A lead screw that turns at about 170 rpm has a 17 mm journal on which two ball bearings and a gear wheel are clamped by one lock nut, and the same sleeve is wanted for both gaps in that stack: 120 a year. From the screw's shoulder the bearings' inner rings lie at 0 to 10 mm and 28 to 38 mm, and the wheel, 108 mm in pitch diameter and keyed to the journal, begins at 56 mm. The inner rings are 22.8 mm across at their side faces, and from 23.4 mm outward the bearings do not turn with the screw. A fixed ring 18 mm long separates the outer rings, and there is gear grease about.

Both gaps are 18 mm, so one sleeve serves twice: between the bearings, and between the outer bearing and the wheel. Through the two of them the nut clamps everything against the screw's shoulder.

I turn it from C45 bar and blacken it. The key carries the wheel's torque, so the sleeve sees only the clamping force and needs no hardening.

The outside diameter is the tight choice. At 22.5 mm it stays within the inner ring's face and keeps about 0.4 mm from the parts of the bearing that do not turn with the screw. The bore is 17.1 mm and slides over the journal without play that matters.

The length must match the ring between the outer rings, or the nut would load the balls sideways. The end faces must also be parallel: an error of 0.01 mm across 22.5 mm becomes about 0.05 mm of wobble at the wheel's 108 mm pitch circle. Chamfers of 0.3 mm keep burrs off the faces, at the bore as well as at the outside: with sharp edges at the bore, a burr there would tilt the wheel as surely as a face out of parallel. A flat ring 2.1 mm wide is left on each face to take the clamping force.

CAD program (OpenSCAD, mm):

```openscad
// Gear spacer. One end face lies at z = 0.
// The places along the screw are counted from 92 mm before its shoulder:
// the shoulder is at 92, the outer bearing ends at 130 and the wheel begins at 148.

$fn = 96;

SECOND_GEARS = 148;
BEARING_BLOCK_X = [92, 130];

d = 22.5;
bore = 17.1;
length = SECOND_GEARS - BEARING_BLOCK_X[1];
lead_in = 0.3;
eps = 0.01;

// A shaft along z; both ends are chamfered.
module shaft(d, length, lead_in) {
    r = d / 2;
    rotate_extrude()
        polygon([
            [0, 0],
            [r - lead_in, 0],
            [r, lead_in],
            [r, length - lead_in],
            [r - lead_in, length],
            [0, length]
        ]);
}

// What is cut out for a bore along z; both of its edges are chamfered.
module chamfered_bore(d, length, lead_in) {
    r = d / 2;
    rotate_extrude()
        polygon([
            [0, -eps],
            [r + lead_in + eps, -eps],
            [r, lead_in],
            [r, length - lead_in],
            [r + lead_in + eps, length + eps],
            [0, length + eps]
        ]);
}

module spacer() {
    difference() {
        shaft(d, length, lead_in);
        chamfered_bore(bore, length, lead_in);
    }
}

spacer();
```
